Around the lift opening of a driverless carrier, a fixed rim carries the lower end of a bellows. It needs a base that ties it to the chassis and hides the gap to the covers. In mm from the vehicle's centre, x across, y along:

- Rim: upright bars, 800 x 1,200 outside and 6 thick, welded on top.
- Chassis: end lips from y ±550 to ±600, with M5 threads at x 0 and ±300, y ±568. The side plates' top edges are at x ±395 to ±400. All are level.
- Covers: their inner edges lie at x ±402 and y ±602, level with the chassis.
- The lift is in place first. Its guide columns reach x ±375.5 and its top rails ±375, and the part is lowered over them. Small cable chains hang through the opening at y ±512, their fixed ends on small posts welded on the part.
- At the front, a 4 mm camera lead runs down at x 88, y -614, through an open notch in the cover's edge, 18 wide and reaching y -621.5.
- The load is the rim, bellows and a small camera, under 20 kg.

Needed: 150 a year, painted surroundings, dry halls.

Everything it touches is level, so a flat frame is enough: 4 mm S235, laser cut in one piece. Joining four strips would add welds and the risk of distortion under a rim that must stay flat.

The opening is 760 x 1,100. Across, it passes the lift's columns with 4.5 mm each side and its rails with 5. Along, it stops at the chassis lips' inner edge, so the lips are fully covered and the cable chains hang free.

Outside, the frame measures 824 x 1,244 with 20 mm corners. It laps the covers' edges by 10 mm along the sides and 20 at the ends, and hides that gap. Over the middle 460 mm or so of each end the edge steps back to y 607. In front, this lets the camera lead pass with 5 mm to spare and still laps the cover by 5, except at the lead's notch, which stays open beyond the frame's edge. The rear has the same step, so the frame fits either way round.

Six 5.5 mm holes match the lips' threads, inside the rim.

CAD program (build123d, mm):

```python
"""Lift flange."""

from build123d import *

Z = (0, 0, 1)
DOWN = (Align.CENTER, Align.CENTER, Align.MAX)
CUT = Mode.SUBTRACT
CLEAR = {3: 3.4, 4: 4.5, 5: 5.5, 6: 6.6, 8: 9, 10: 11, 12: 13.5}  # ISO 273
edge_break = 0.3  # on the sheets' cut edges that a hand meets


def at(x, y, z, way=Z, across=None):
    """A place whose z points along way."""
    return Location(Plane((x, y, z), x_dir=across, z_dir=way))


def on(frames, places):
    """Every place in every frame."""
    return [frame * place for frame in frames for place in places]


cover_z1 = 328
frame_y = 600
lip_w = 50
deck_x = 400
flange_x, flange_y, flange_t, flange_r, waist_x, waist_y = 412, 622, 4, 20, 235, 607
rim_z = cover_z1 + flange_t
lip_y = frame_y - 32
HALF_TURN = [Location(), Rot(0, 0, 180)]
flange_screws = [at(x, -lip_y, rim_z) for x in (-300, 0, 300)]


def drill(places, d, depth):
    with Locations(*places):
        Cylinder(d / 2, depth, align=DOWN, mode=CUT)


def outline(points, plane=Plane.XY):
    """A sketch through points (x, y), or (x, y, radius) where a corner is rounded."""
    with BuildSketch() as sketch:
        Polygon(*(p[:2] for p in points), align=None)
        for x, y, r in (p for p in points if len(p) == 3):
            fillet(sketch.vertices().sort_by_distance((x, y, 0))[0], r)
    face = sketch.face()
    return plane * (face if face.normal_at().Z > 0 else -face)


def window(u, v, w, h, r, plane):
    with BuildSketch(plane) as sketch:
        with Locations((u, v)):
            RectangleRounded(w, h, r)
    return sketch.sketch


def lift_flange_blank():
    with BuildPart() as flange:
        half = [(waist_x - 4, waist_y), (waist_x + 4, flange_y, 4), (flange_x, flange_y, flange_r)]
        half += [(p[0], -p[1], *p[2:]) for p in half[::-1]]
        extrude(outline(half + [(-p[0], *p[1:]) for p in half[::-1]]), flange_t)
        extrude(window(0, 0, 2 * (deck_x - 20), 2 * (frame_y - lip_w), 15, Plane.XY), flange_t, mode=CUT)
        drill(on([Pos(0, 0, -cover_z1)], on(HALF_TURN, flange_screws)), CLEAR[5], flange_t)
    return flange.part


blank = lift_flange_blank()
t = flange_t
open_hole = 0
welded = lambda point: False

with BuildPart() as piece:
    add(blank)
    sides = {}
    for face in piece.faces():
        for edge in face.edges():
            sides.setdefault(edge, []).append(face.normal_at(edge @ 0.5))
    square = [edge for edge, normals in sides.items() if normals[0].dot(normals[-1]) < 0.5 and abs(edge.length - t) > 0.01 and not welded(edge @ 0.5)]
    chamfer([edge for edge in square if not edge.is_closed or abs(2 * edge.radius - open_hole) < 0.01], edge_break)

result = piece.part
```
